The first rotating blade row of a ten-stage axial compressor takes in 5.5 kg/s of outside air, at times icy, at 26,300 rpm, and draws about 156 kW (57 N m) from a shaft with a 25° involute spline of module 1.5 and 24 teeth. With x measured rearwards from the blades' middle, a centring collar of 42.03 mm enters from the front as far as x = -4, a fixed hub of 88 mm ends at -8, and the second disc meets this one at 19 near the shaft and at 21 on the rim, where the drum is 102 mm across and a spigot of 83.06 mm, 2 mm long, centres it. The casing's bore is 208.8 mm, pivoting vanes come within 7.5 mm of the blades' middle on both sides, and 24 discs are needed a year.

Centrifugal force rules this part. A blade of even section from 46 to 104 mm radius pulls 7,800 × 2,754² × 0.075 × 0.058 = 257 MPa at its root. As the chord grows from 12 to 17 mm outward, it comes to about 290 MPa. The air bends the blades too: 57 N m over 32 blades at 75 mm radius is 24 N each round the shaft, and nearly as much along it, so some 30 N square to the root's chord. With a lever of 29 mm and a section modulus of about 3.8 mm³, this adds 30 × 29 / 3.8 = 230 MPa, and makes about 520 MPa in all. Aged 17-4PH yields at roughly 1.7 times that, and it does not rust in wet air.

In a sharp corner between blade and rim, of some 0.1 mm radius as cast, the stress would peak at more than twice this, past the yield, and a crack could start that throws a blade. So a fillet of 1 mm radius runs round every blade root. It holds the peak to about 1.4 times the even stress, or 1.4 × 520 = 730 MPa, which is below the yield. Its toe ends 1 mm short of the rim's front edge and 1.5 mm short of the vanes.

The 32 blades are investment cast with the disc, which saves 32 slots and blade roots. They twist from about 34° to 52° from the axis, since the tip moves faster than the root. The tips clear the casing by 0.4 mm.

A 5 mm web joins hub and rim, and the space behind it is hollow to save mass. The rim is a cone from 88 to 102 mm, and so forms the inner wall of the air passage up to the next disc.

The spline only drives. Centring is left to the 42 mm recess in front and the 83 mm one behind, both press fits.

The part in build123d (millimetres):

```python
"""Compressor disc 1."""

from math import acos, cos, pi, radians, sin, tan
from build123d import *

SPIGOT = 2
CAST_EDGE = 0.5  # half the thinnest edge that a steel casting fills
PILOT_GRIP = 0.03
SPLINE_ANGLE = 25  # pressure angle of the spline, the same as on the shaft
DISC_SPLINE = (1.5, 24)
TIP_R = 104
ROTOR_XS = (34, 62, 90, 118, 142, 166, 190, 214, 238, 262)
DISC_FACES = (*(x - 7 for x in ROTOR_XS), 281)
HUB_RS = (44, 51, 58, 64, 69.5, 74, 77.5, 81, 83.5, 85.5, 86.5)
BLADE_COUNTS = (32, 34, 36, 38, 40, 42, 44, 46, 48, 50)
BLADE_ROOT, BLADE_TIP = (12.4, 1.6), (17, 1.3)  # chord, thickness; the root's chord lies along the sloping rim, and is 12 square to the radius
# Height above the rim and swell of a blade's root: an arc of 1 mm radius, whose toe dips into the rim at 30 degrees
ROOT_FILLET = [(-0.47, 1.54), (0.13, 0.5), (0.36, 0.23), (0.66, 0.06), (1, 0)]
RIM_LAND = 1.2  # behind the cone of the rim
DISC_WEB, DISC_HUB_R, REAR_PILOT = 5, 24, (48, 6)  # the last is the shaft's collar in the tenth disc
ROTOR_COLLAR, COLLAR_X = (31, 42, 7), 23  # bore, outside, width
PISTON_R = 83
PISTON_GAP = 0.3
PISTON_LENGTH = 13
PISTON_WALL = 3.2
AFT, FORE = 1, -1


def radial(x, r, clock):
    """A place whose Z points away from the shaft."""
    return Rot(clock, 0, 0) * Pos(x, 0, r)


def clocks(number, first=0):
    return [first + k * 360 / number for k in range(number)]


def outline(points, plane=Plane.XY):
    """A polygon; a third number rounds its corner."""
    with BuildSketch(plane) as sketch:
        Polygon(*[p[:2] for p in points], align=None)
        for u, v, radius in (p for p in points if len(p) == 3):
            fillet(sketch.vertices().sort_by_distance((u, v, 0))[0], radius)
    return sketch.sketch


def across(x):
    """The plane across the shaft at x: its axes are y and z."""
    return Plane.YZ.offset(x)


def flank(module, teeth, root, tip, pressure, thinner):
    """Radius and half tooth angle at the root, and at three points of the involute."""
    pitch = module * teeth / 2
    base = pitch * cos(radians(pressure))

    def half(r):
        roll = acos(min(base / r, 1))
        return (pi * module / 2 - thinner) / (2 * pitch) + tan(radians(pressure)) - radians(pressure) - tan(roll) + roll

    start = max(base, root + 0.25 * module)
    return [(r, half(r)) for r in (root, start, (start + tip) / 2, tip)]


def toothed(points, teeth, plane):
    """All teeth of a wheel from one flank; a tooth stands on the plane's y."""
    def spot(k, index, side):
        r, half = points[index]
        angle = pi / 2 + 2 * pi * k / teeth + side * half
        return r * cos(angle), r * sin(angle)

    edges = []
    for k in range(teeth):
        edges += [Edge.make_line(spot(k, 0, -1), spot(k, 1, -1)),
                  Edge.make_three_point_arc(*(spot(k, i, -1) for i in (1, 2, 3))),
                  Edge.make_line(spot(k, 3, -1), spot(k, 3, 1)),
                  Edge.make_three_point_arc(*(spot(k, i, 1) for i in (3, 2, 1))),
                  Edge.make_line(spot(k, 1, 1), spot(k, 0, 1)),
                  Edge.make_line(spot(k, 0, 1), spot(k + 1, 0, -1))]
    return plane * Face(Wire(edges))


def turn(section, mode=Mode.ADD, z=0):
    """Revolves a section about X, or about a line z above it."""
    revolve(outline(section, Plane.XY.offset(z)), Axis((0, 0, z), (1, 0, 0)), mode=mode)


def ring(x0, x1, r0, r1, mode=Mode.ADD, z=0):
    turn([(x0, r0), (x1, r0), (x1, r1), (x0, r1)], mode, z)


def grooves(table):
    """Grooves round a shaft along X, each from its ends and the radius of its floor."""
    for x0, x1, r in table:
        ring(x0, x1, r, r + 3, Mode.SUBTRACT)


def spline_bore(size):
    return size[0] * (size[1] - 1)


def spline_socket(size, plane):
    module, teeth = size
    return toothed(flank(module, teeth, spline_bore(size) / 2, module * (teeth + 1.3) / 2, SPLINE_ANGLE, 0), teeth, plane)


def splined_bore(size, x0, x1):
    extrude(spline_socket(size, across(x0)), x1 - x0, dir=(1, 0, 0), mode=Mode.SUBTRACT)


def blade_row(one, x, angles):
    with Locations(*(radial(x, 0, a) for a in angles)):
        add(one)


def disc_faces(stage):
    """The faces of a disc's rim, from the middle of its blades."""
    return [x - ROTOR_XS[stage - 1] for x in DISC_FACES[stage - 1:stage + 1]]


def rabbet_r(stage):
    """The bore in the rear of a rim, into which the next disc's spigot is pressed."""
    return HUB_RS[stage - 1] - 2.5


def disc_front(stage):
    """From the axis to the rim: the seat of the rotor collar, or the spigot."""
    x0, _ = disc_faces(stage)
    if stage == 1:
        floor, r = COLLAR_X + ROTOR_COLLAR[2] - ROTOR_XS[0], ROTOR_COLLAR[1] / 2
        return [(floor, 0), (floor, r), (x0, r), (x0, HUB_RS[0])]
    r = rabbet_r(stage - 1) + PILOT_GRIP
    return [(x0 - SPIGOT, 0), (x0 - SPIGOT, r - 0.3), (x0 - SPIGOT + 0.3, r), (x0, r), (x0, HUB_RS[stage - 1])]


def disc_rear(stage):
    """From the rim to the axis; the last disc has the balance piston and the seat of the shaft's collar."""
    x0, x1 = disc_faces(stage)
    web, r1 = x0 + DISC_WEB, HUB_RS[stage]
    if stage == len(ROTOR_XS):
        lip, r, seat, hub = x1 + PISTON_LENGTH, PISTON_R - PISTON_GAP, REAR_PILOT[0] / 2, x1 + REAR_PILOT[1]
        return [(x1, r1), (x1, r), (lip, r), (lip, r - PISTON_WALL), (web, r - PISTON_WALL, 2), (web, seat + 4, 2), (hub, seat + 4), (hub, seat),
                (x1, seat), (x1, 0)]
    r, floor = rabbet_r(stage), x1 - SPIGOT - 0.5
    return [(x1, r1), (x1, r), (floor, r), (floor, r - 0.5), (web, r - 0.5, 2), (web, DISC_HUB_R, 2), (x1 - SPIGOT, DISC_HUB_R), (x1 - SPIGOT, 0)]


def rim_plane(stage, height):
    """Along the slope of the rim, at a height above it in the middle of the blades."""
    (x0, x1), (r0, r1) = disc_faces(stage), HUB_RS[stage - 1:stage + 1]
    run, rise = x1 - RIM_LAND - x0, r1 - r0
    return Plane((0, 0, r0 - x0 * rise / run + height), x_dir=(run, 0, rise), z_dir=(-rise, 0, run))


def rotor_section(plane, chord, thick, stagger, swell=0):
    """A compressor blade's section of two arcs with rounded edges, swollen all round where it runs into the rim."""
    edge, camber = CAST_EDGE + swell, 1
    half = chord / 2 - CAST_EDGE
    with BuildSketch(Plane(plane.location * Rot(0, 0, stagger))) as sketch:
        with BuildLine():
            for way in (FORE, AFT):
                ThreePointArc((half, way * edge), (0, camber + way * (thick / 2 + swell)), (-half, way * edge))
                ThreePointArc((way * half, edge), (way * (half + edge), 0), (way * half, -edge))
        make_face()
    return sketch.sketch


def rotor_blade(stage, tip_r):
    """With the fillet round its root."""
    root_r = HUB_RS[stage - 1] - 1
    roots = [rotor_section(rim_plane(stage, height), *BLADE_ROOT, 32 + stage, swell) for height, swell in ROOT_FILLET]
    with BuildPart() as one:
        loft([*roots, rotor_section(Plane.XY.offset(TIP_R + 1), *BLADE_TIP, 52)], ruled=True)
        ring(-BLADE_TIP[0], BLADE_TIP[0], root_r, tip_r, Mode.INTERSECT)
    return one.part


def bladed_disc(stage, section, tip_r=TIP_R):
    with BuildPart() as disc:
        turn(section)
        blade_row(rotor_blade(stage, tip_r), 0, clocks(BLADE_COUNTS[stage - 1]))
    return disc.part


PISTON_GROOVES = [(disc_faces(10)[1] + x, disc_faces(10)[1] + x + 2.5, PISTON_R - 1.5) for x in (3.5, 6.75, 10)]


def disc_section(stage):
    """The cone of the rim ends in a short land, which leaves no sharp edge."""
    (x1, r1), *_ = disc_rear(stage)
    return [*disc_front(stage), (x1 - RIM_LAND, r1), *disc_rear(stage)]


stage = 1

section = disc_section(stage)
with BuildPart() as disc:
    add(bladed_disc(stage, section))
    if stage == len(ROTOR_XS):
        grooves(PISTON_GROOVES)
    splined_bore(DISC_SPLINE, section[0][0], section[-1][0])

result = disc.part
```
